Fourteen magnets of alternating polarity, each 3.4 mm wide and 6 mm long, need a ring behind them that closes their magnetic circuit and holds them at the rated 800 rpm. The ring stands on the shoulder of an aluminium cap, 22 mm in diameter, round a 20.36 mm spigot 3.1 mm high; measured from that shoulder, the magnets' outer faces lie on a 20.38 mm circle from 2.3 to 8.3 mm, and a fixed flange begins at 8.9 mm. One of 20,000 a year, it passes 0.06 N m to the cap in open room air, may be up to 25 mm across, and counts towards a motor that may weigh only 22 g.

The ring has to conduct flux, which rules out aluminium, so it is mild steel S235 with as thin a wall as the flux allows. Half of each magnet's flux turns into the wall on either side. At 0.8 to 0.9 T over 1.7 mm of magnet, a 0.8 mm wall carries 1.7 to 1.9 T, near saturation. A thicker wall adds mass.

That makes the drum 22 mm outside and 20.4 mm in the bore, flush with the cap and with 0.04 mm on the spigot's diameter for adhesive. The joint's load is small: 0.06 N m at radius 10.2 mm is 5.9 N round the whole circle.

The height is 8.5 mm. It covers the magnets by 0.2 and runs 0.4 clear of the flange.

The drum is turned and bored from tube in one chucking, so the wall is even. All edges are broken by 0.15 mm. An electrocoat protects the outside, with the bore masked for bonding.

The part in CadQuery (millimetres):

```python
"""Rotor drum. The steel ring that closes the magnets' flux."""

import cadquery as cq

MOTOR_D = 22
FACE_Z = 13  # mounting face of the base, over the output face
RUNNING_GAP = 0.4  # between base and drum
EDGE = 0.15  # broken edges
STATOR_D = 18.4
FLANGE_T = 3.3
AIR_GAP = 0.2
MAGNET_T = 0.8
MAGNET_R = STATOR_D / 2 + AIR_GAP
DRUM_BORE = 2 * (MAGNET_R + MAGNET_T)
LIP_H = 0.8
DRUM_H = FACE_Z - FLANGE_T - RUNNING_GAP - LIP_H

drum = (
    cq.Workplane("XY")
    .circle(MOTOR_D / 2)
    .circle(DRUM_BORE / 2)
    .extrude(DRUM_H)
    .edges("%CIRCLE")
    .chamfer(EDGE)
)

result = drum
```
